Two retractable pins locate a sheet sideways on a machine table. This part guides one pin from behind and holds the air cylinder that moves it.

Datum is the back face of a steel table bearer, with about 56 mm of flat height to fix to. The bearer has a 19.5 mm hole for the pin. The pin is 19.05 mm in diameter. Its rear end moves between 20 and 70 mm behind the datum.

The cylinder has an M22 x 1.5 nose, 19 mm long, in front of a shoulder. Drawn in, its rod end stands 50 mm in front of that shoulder and must then reach 15 mm into the pin. The cylinder pushes with 240 N. An operator leaning a sheet on the pin puts about 430 N sideways on its rear end. Chips and dust about; 50 a year.

The length follows from the cylinder. Drawn in, the pin's rear end is 70 mm behind the bearer, and the rod's 50 mm less 15 mm of engagement puts the shoulder 35 mm further back: 105 mm in all.

I turn it from bar to 31 mm diameter and weld it to the bearer. That is why it is S235 and not a leaded free-cutting steel, which welds badly. The bore is 19.5 mm like the bearer's hole, and the 0.45 mm of play allows for some weld pull and dust.

From the rear, M22 x 1.5 is tapped 24 mm deep, with its 20.5 mm core running on to 28 mm. The narrow bore begins there, 7 mm before the drawn-in pin's end, so the pin is guided over its whole stroke. The wall is 4.5 mm at the thread, ample for 240 N.

CAD program (CadQuery, mm):

```python
"""Stop sleeve. z = 0 is its rear end, where the cylinder's shoulder seats; the bearer's back face is at z = 105."""

import cadquery as cq

SLEEVE_L = 105
SLEEVE_BORE = 19.5
NOSE_THREAD = (22, 1.5)
NOSE_CORE = 20.5

result = (
    cq.Workplane("XY")
    .circle(15.5)
    .extrude(SLEEVE_L)
    .faces("<Z")
    .edges()
    .chamfer(0.5)
    .faces("<Z")
    .workplane()
    .hole(SLEEVE_BORE)
    .faces("<Z")
    .workplane()
    .hole(NOSE_CORE, 28)
    .faces("<Z")
    .workplane()
    .hole(NOSE_THREAD[0], 24)
)
```
